- Joins a moving suction nozzle to the fixed dust bin of a robot vacuum.
- Datum: the nozzle's pivot axis, which runs across the robot; x backward, z up.
- The nozzle's end is at x 91.5 mm, centred on z 17.5. Outside it is 35.8 x 18.8 mm with 4.7 mm corners, 4 mm from its end; its bore is 32 x 15.
- The nozzle swings 4.6 degrees up and 1.8 down from there.
- The bin's face is a smooth dish of 98.5 mm radius about the same axis, 44.8 mm wide, from z 0.2 to 38. Its inlet is 34 x 13, centred on z 19.2.
- The bin slides away backward for emptying and returns, perhaps daily.
- Suction inside is up to 2,200 Pa. The nozzle must swing under its own weight, so drag has to be low.
- Dust and grit pass through. 100,000 a year.

Because the dish is curved about the nozzle's own pivot, the gap stays the same through the whole swing. A thin sliding lip is enough, where a bellows would add stiffness and trap hair.

I mould it in a soft TPE, drawn along the duct. The lip is 0.7 mm thick and flares by 20 degrees, and by 37 along the top. Its edge is curved to a radius of 99 mm, so it bears on the dish with 0.5 mm of squeeze. The flare works like a suction cup: with low pressure inside, the outside air presses the lip onto the dish, so it needs little preload and drags little. Along the top the dish leans forward by 17 degrees, so a lip that flared by 20 there too would stand within 3 degrees of square to it. The squeeze would push it end-on, and it would drag and could buckle inward and leak. At 37 degrees the top leans outward by about 19 degrees from square, so it bends the right way. Bent by the squeeze, it reaches about z 38.7 at the top of the swing, 0.7 mm past the dish's end. The sides stand 21.7 mm from the middle on the nozzle, and the squeeze bends them out by about 1.2 more, to 22.9 mm. The dish's side walls stand at 22.4, so the lip would rub on them and drag. I therefore ask the designer of the bin's door to carry the dish up to z 40, where it has curved forward to x 90 mm, and to widen it to 46.4 mm. Both must be done before the seal is made.

A collar 4 mm long grips the nozzle. Its inside is about 1.1 mm smaller than the nozzle each way, which stretches it by about 4%. With only 0.1 mm the TPE would stretch by about 0.3%, less than a soft moulding of this size varies, so the seal could sit loose and come off. On the nozzle the collar spreads by about 0.5 mm on each side and takes the lip's root with it, so the outside is moulded smaller too; along the top this adds about 0.15 mm of squeeze. The collar is about 1.45 mm thick, twice the lip, so that the lip bends and the collar doesn't. A small inner shoulder stops against the nozzle's end and sets the lip's reach. Its opening of 33 x 16 mm stays clear of the bore, so no edge catches dirt.

The part in CadQuery (millimetres):

```python
"""Duct seal. x points backward and z up; the nozzle's pivot axis lies at x -40, z 20."""

import math
import cadquery as cq

DRAFT = 0.7
ROLLER_Z = 20
FLOAT_X = -40
NOZZLE_HALF, NOZZLE_Z, NOZZLE_END = 16, (30, 45), 51.5
SEAL_R, SEAL_SQUEEZE, SEAL_LIP, SEAL_FLARE, SEAL_TOP_FLARE = 98.5, 0.5, 0.7, 20, 37  # the duct's lip, of 30 Shore A, slides on a dish in the bin's door that is curved about the nozzle's pivots

NOZZLE_MID = sum(NOZZLE_Z) / 2
NOZZLE = (2 * NOZZLE_HALF, NOZZLE_Z[1] - NOZZLE_Z[0])
SEAL_ROOT = NOZZLE_END - 4


def rounded(width, height, r):
    return cq.Sketch().rect(width, height).vertices().fillet(r).reset()


def seal_cone(less, start):
    """The flare of the duct's lip, with less taken off its wall, from start past the nozzle's end. Its top flares more, as the dish leans forward there."""
    sections = []
    for along in (start, 10):
        side, top = [along * math.tan(math.radians(a)) - less / math.cos(math.radians(a)) for a in (SEAL_FLARE, SEAL_TOP_FLARE)]
        section = rounded(NOZZLE[0] + 5.6 + 2 * side, NOZZLE[1] + 5.6 + side + top, 6 + side)
        sections.append(section.moved(cq.Location(cq.Vector(0, (top - side) / 2, along))))
    return cq.Workplane("YZ", origin=(NOZZLE_END, 0, NOZZLE_MID)).placeSketch(*sections).loft(ruled=True)


collar = (
    cq.Workplane("ZY", origin=(NOZZLE_END, 0, NOZZLE_MID))
    .placeSketch(rounded(NOZZLE[1] + 5.6, NOZZLE[0] + 5.6, 6))
    .extrude(NOZZLE_END - SEAL_ROOT, taper=DRAFT)
)
# about 1.1 smaller than the nozzle, so that the collar grips
grip = (
    cq.Workplane("YZ", origin=(SEAL_ROOT, 0, NOZZLE_MID))
    .placeSketch(rounded(NOZZLE[0] + 2.7, NOZZLE[1] + 2.7, 4.65))
    .extrude(NOZZLE_END - SEAL_ROOT, taper=DRAFT)
)
mouth = (
    cq.Workplane("YZ", origin=(NOZZLE_END, 0, NOZZLE_MID))
    .placeSketch(rounded(NOZZLE[0] + 1, NOZZLE[1] + 1, 3.5))
    .extrude(1)
)
# A cylinder round the nozzle's pivots.
about_float = (
    cq.Workplane("XZ", origin=(FLOAT_X, 0, ROLLER_Z))
    .circle(SEAL_R + SEAL_SQUEEZE)
    .extrude(60, both=True)
)

seal = (
    collar
    .union(seal_cone(0, 0))
    .cut(seal_cone(SEAL_LIP, 0.8))
    .cut(grip)
    .cut(mouth)
    .intersect(about_float)
)

result = seal
```
